- Fixed pin on which the front roller of a toy robot turns.
- Datum: robot centreline; x across, pin axis 10 mm above ground.
- Two plywood supports, 2.5 mm thick, are centred at x = ±19. Each has a 1.9 mm square hole.
- Between them sit a roller, 10.7 mm long, and two 12 mm spacers. All have bores of at least 2.2 mm.
- A child pushes the pin in from the left by thumb, through support, spacer, roller, spacer and support. It must stop by itself and stay put.
- Load: 22 N on the roller when someone leans on the toy; about 0.4 N when driving.
- It should resist rust in indoor air.
- 20,000 a year.

A 2 mm round pin is loose in the bores of 2.2 mm or more and bites the flats of the 1.9 mm square holes, so it stays still while the roller runs.

The supports' inner faces are 35.5 mm apart. Taking 22 N as a point load at mid-span, the moment is 22 × 35.5 / 4 = 195 N mm, and the stress 195 / 0.785 = 250 MPa. Drawn C45 wire carries that.

The pin is headed from wire like a nail, which forms the stop without wasting metal. The head is 3.5 mm across and 1 mm thick, with a rounded rim for the thumb. Under it, 42 mm of shank spans the 40.5 mm over the supports and leaves 1.5 mm showing at the far side. A 0.3 mm chamfer on the tip finds each hole in turn. Tumbling removes burrs, and nickel plating protects the steel.

CAD program (FreeCAD, mm):

```python
"""Front axle. Its head bears on z = 0."""

import FreeCAD as App
import Part
from FreeCAD import Vector

AXLE_D = 2
AXLE_CHAMFER = 0.3
FRONT_AXLE_L, FRONT_AXLE_HEAD_D, FRONT_AXLE_HEAD_H = 42, 3.5, 1  # pressed through both supports up to its head

head = Part.makeCylinder(FRONT_AXLE_HEAD_D / 2, FRONT_AXLE_HEAD_H)
top = [e for e in head.Edges if abs(e.CenterOfMass.z - FRONT_AXLE_HEAD_H) < 1e-4]
head = head.makeFillet(AXLE_CHAMFER, top)

shaft = Part.makeCylinder(AXLE_D / 2, FRONT_AXLE_L, Vector(0, 0, -FRONT_AXLE_L))
tip = [e for e in shaft.Edges if abs(e.CenterOfMass.z + FRONT_AXLE_L) < 1e-4]
shaft = shaft.makeChamfer(AXLE_CHAMFER, tip)

pin = head.fuse(shaft).removeSplitter()

result = pin
Part.show(result)
```
